The front end of a brushless motor carries the front shaft bearing, 12 x 28 x 8 mm, and bolts the motor to a housing. The housing's face is the datum. It has a 35.2 mm wide pilot slot and takes four M5 screws on an 80 mm circle, put in from the motor's side with 8.5 mm heads. The bearing's front face lies 1 mm behind the datum. At 12 mm starts the stator, 70 mm square with relieved corners and a 62 mm recess 1.5 mm deep. Its coil heads, 42 to 56 mm across, stand 4.5 mm forward. Four M3 screws at (20, 31) and its quarter turns hold the stack. Belt tension puts about 190 N on the bearing, and the rotor's air gap is 0.4 mm. 400 a year.

With a 0.4 mm air gap, the bearing seat and the stator's spigot must share one axis. Both are milled in one set-up in 6061. The spigot is 61.95 mm and 1.4 mm high, so that the stack seats on its face and not on the rim.

The flange is a full 70 mm square, 7 mm thick. Behind it the corners are cut away like the stator's, which gives the M5 heads their room. A 34.95 mm pilot, 2 mm high, holds the motor in line across the housing's slot and lets it slide along it to tension the belt. It also thickens the floor to 3 mm under the bearing's outer ring, and to 2 mm inside the 22 mm relief for the seal.

A round hollow of 59 mm clears the coil heads, and inside it a 35 mm hub leaves 3.5 mm of wall round the bearing. The M3 screws enter from the flange side. Their pockets are 4 mm deep, so the heads stay below the mounting face, and open to the nearest edge.

The model, in CadQuery:

```python
"""Front shield."""

import math
import cadquery as cq

EDGE = 0.5
CORNER = 5
CLEAR = {3: 3.4, 4: 4.5, 5: 5.5, 6: 6.6}
FRAME, FRAME_CIRCLE, PILOT_D, PILOT_L, FLANGE_L = 70, 80, 35, 2, 7
MOTOR_HALF = FRAME_CIRCLE / 2 * math.cos(math.pi / 4)
MOTOR_SCREWS = [(i * MOTOR_HALF, j * MOTOR_HALF) for i, j in ((1, 1), (-1, 1), (-1, -1), (1, -1))]
RELIEF_AT, RELIEF_R, RELIEF_EDGE_R = 23.3, 4.5, 2.5
STACK_AT = 12
PINWHEEL = (20, 31)
NOTCH_R = 4.5
TIE_SINK = 4
TIE_SCREWS = [(PINWHEEL[0], PINWHEEL[1]), (-PINWHEEL[1], PINWHEEL[0]), (-PINWHEEL[0], -PINWHEEL[1]), (PINWHEEL[1], -PINWHEEL[0])]
RIM_D = 62
RIM_L = 1.5
COIL_ROOM_D = 59
HUB_D = 35
COIL_ROOM = 8
RIM_OUT_D = RIM_D - 0.05
RIM_H = RIM_L - 0.1
PILOT_OUT_D = PILOT_D - 0.05
MOTOR_BEARING_D = 28
MOTOR_BEARING_W = 8
FRONT_BEARING_AT = 1
SEAL_RELIEF_D, SHAFT_HOLE_D = 22, 13


def frame_block():
    """The motor frame's cross shape, with its corners relieved for the screws."""
    bar = cq.Workplane("XY").rect(FRAME, 2 * RELIEF_AT).extrude(STACK_AT).edges("|Z").fillet(RELIEF_EDGE_R)
    cross = bar.union(bar.rotate((0, 0, 0), (0, 0, 1), 90))
    reach = RELIEF_AT + 1
    inner_corners = cq.selectors.BoxSelector((-reach, -reach, 0), (reach, reach, STACK_AT))
    return cross.edges("|Z").edges(inner_corners).fillet(RELIEF_R)


def notch(x, y):
    """The pocket for a screw's head, open to the nearest side."""
    out = (0, math.copysign(1, y)) if abs(y) > abs(x) else (math.copysign(1, x), 0)
    return (
        cq.Workplane("XY")
        .center(x + NOTCH_R * out[0], y + NOTCH_R * out[1])
        .slot2D(4 * NOTCH_R, 2 * NOTCH_R, 90 if out[0] == 0 else 0)
        .extrude(TIE_SINK)
    )


FRONT_HUB_TOP = FRONT_BEARING_AT + MOTOR_BEARING_W + 1

flange = cq.Workplane("XY").rect(FRAME, FRAME).extrude(FLANGE_L).edges("|Z").fillet(CORNER)
pilot = cq.Workplane("XY").circle(PILOT_OUT_D / 2).extrude(-PILOT_L).faces("<Z").chamfer(EDGE)

# The spigot that centres a shield in its neighbour
rim = (
    cq.Workplane("XY", origin=(0, 0, STACK_AT))
    .circle(RIM_OUT_D / 2)
    .extrude(RIM_H)
    .faces(">Z")
    .chamfer(0.3)
)

coil_room = (
    cq.Workplane("XY", origin=(0, 0, STACK_AT - COIL_ROOM))
    .circle(COIL_ROOM_D / 2)
    .extrude(COIL_ROOM + RIM_H)
)
hub = cq.Workplane("XY", origin=(0, 0, FRONT_HUB_TOP)).circle(HUB_D / 2).extrude(-COIL_ROOM)

# Shaft hole, seal relief and bearing seat with its lead-in
bore = (
    cq.Workplane("XZ")
    .polyline([
        (0, -PILOT_L),
        (SHAFT_HOLE_D / 2, -PILOT_L),
        (SHAFT_HOLE_D / 2, 0),
        (SEAL_RELIEF_D / 2, 0),
        (SEAL_RELIEF_D / 2, FRONT_BEARING_AT),
        (MOTOR_BEARING_D / 2, FRONT_BEARING_AT),
        (MOTOR_BEARING_D / 2, FRONT_HUB_TOP - EDGE),
        (MOTOR_BEARING_D / 2 + EDGE, FRONT_HUB_TOP),
        (0, FRONT_HUB_TOP),
    ])
    .close()
    .revolve(360, (0, 0), (0, 1))
)

motor_holes = cq.Workplane("XY").pushPoints(MOTOR_SCREWS).circle(CLEAR[5] / 2).extrude(FLANGE_L)
tie_holes = cq.Workplane("XY").pushPoints(TIE_SCREWS).circle(CLEAR[3] / 2).extrude(STACK_AT)

shield = (
    flange.union(frame_block())
    .union(pilot)
    .union(rim)
    .cut(coil_room)
    .union(hub)
    .cut(bore)
    .cut(motor_holes)
    .cut(tie_holes)
)
for spot in TIE_SCREWS:
    shield = shield.cut(notch(*spot))

result = shield
```
